Where a flexible web 250 mm wide and at least 0.5 mm thick runs over the end roller of a conveyor, something must keep its edge from wandering, with adjustment by a few millimetres. Measured from the roller's axis (x, inward negative) and the web's middle (y), the support is a flat ledge out to y = 155, with M4 threads at x = -220 and -40, y = 148.5; the belt is 256 mm wide and runs 0.2 mm below the ledge. The web rubs along the part all day with only a light side force, and 120 are needed a year, half for the left-hand end and half for the right-hand end of the same side.

Constant rubbing and no real load call for a thin, hard, bare surface: 3 mm stainless 304, laser-cut, then tumbled so that its edge doesn't scrape the web. Paint would wear off.

The guiding edge lies at y = 125.5, half a millimetre off the web. It overlaps the belt by 2.5 mm, and the 0.2 mm gap beneath is too low for a 0.5 mm web to slip into. Toward the roller the edge flares out by 4 mm, with rounded corners, to lead the web in. That helps only at the end where the web comes in over the roller. Where it goes out, it meets the strip's inner end first, and against a corner merely rounded to 2 mm a web 2.5 mm off its line would butt. So the inner end has the same flare, 4 mm over a length of 20 mm, and a web up to 4 mm off its line meets a gentle slope there.

Two slots, 13 x 4.5 mm, let the strip move 2.5 mm in and 6.5 mm out before its M4 screws are tightened. The strip is flat and has no countersinks, so turned over it fits the other end.

CAD program (build123d, mm):

```python
"""Guide strip."""

import math
from functools import cache
from build123d import *

Y = Vector(0, 1, 0)
Z = Vector(0, 0, 1)
CLEAR = {2.5: 2.9, 3: 3.4, 4: 4.5, 5: 5.5, 6: 6.6, 8: 9, 10: 11}  # ISO 273, medium


def both(value, about=0):
    return about - value, about + value


def grid(xs, ys, zs):
    """Every point of the given x, y and z values; each is one number or several."""
    xs, ys, zs = ((v if isinstance(v, (tuple, list)) else (v,)) for v in (xs, ys, zs))
    return [Vector(x, y, z) for x in xs for y in ys for z in zs]


TRACK_Y = 130
NOSE_LONG, NOSE_T = 230, 25
NOSE_OUT = TRACK_Y + NOSE_T
GUIDE_SCREW_X, GUIDE_SCREW_Y, STRIP_WAY, GUIDE_T = (-220, -146, -40), 148.5, 251, 3  # a web of 250 passes


def course(points):
    """Lines through (u, v) or (u, v, radius), with a tangent arc at each point that has a radius."""
    edges, last = [], Vector(*points[0][:2])
    for a, b, c in zip(points, points[1:], points[2:]):
        corner, radius = Vector(*b[:2]), b[2] if len(b) > 2 else 0
        back, on = ((Vector(*p[:2]) - corner).normalized() for p in (a, c))
        reach = radius / math.tan(math.radians(back.get_angle(on)) / 2)
        edges.append(Edge.make_line(last, corner + back * reach))
        last = corner + on * reach
        if radius:
            edges.append(Edge.make_tangent_arc(corner + back * reach, -back, last))
    return edges + [Edge.make_line(last, Vector(*points[-1][:2]))]


def outline(*points):
    """A face inside a closed run of (u, v) and (u, v, radius); the first corner is sharp."""
    return upward(Face(Wire(course([*points, points[0]]))))


def upward(face):
    return face if face.normal_at().Z > 0 else -face


def prism(section, axis, span, mode=Mode.ADD):
    """Extrudes a section along X (drawn in y, z), Y (drawn in x, z) or Z (drawn in x, y) between two values."""
    plane = {"X": Plane.YZ.offset(min(span)), "Y": Plane.XZ.offset(-max(span)), "Z": Plane.XY.offset(min(span))}[axis]
    extrude(plane * section, amount=abs(span[1] - span[0]), dir=plane.z_dir, mode=mode)


def slots(points, way, along, long, wide, deep):
    """Slots with round ends, long over all."""
    for point in points:
        plane = Plane(origin=point, x_dir=along, z_dir=way)
        with BuildSketch() as slot:
            SlotOverall(long, wide)
        extrude(plane * slot.sketch, amount=deep, dir=-way, mode=Mode.SUBTRACT)


def guide_strip(xs):
    """Its slots trim the way to a web of 250; turned over for the other end. Both ends flare, for the web meets the inner one first where it goes out."""
    with BuildPart() as strip:
        prism(outline((-NOSE_LONG, NOSE_OUT + 2), (-NOSE_LONG, STRIP_WAY / 2 + 4, 2), (20 - NOSE_LONG, STRIP_WAY / 2, 20), (-45, STRIP_WAY / 2, 20), (-25, STRIP_WAY / 2 + 4, 2), (-25, NOSE_OUT + 2)), "Z", both(GUIDE_T / 2))
        slots(grid(xs, GUIDE_SCREW_Y - 2, GUIDE_T / 2), Z, Y, 13, CLEAR[4], GUIDE_T)
    return strip.part


@cache
def make_guide_strip():
    return guide_strip(GUIDE_SCREW_X[::2])


result = make_guide_strip()
```
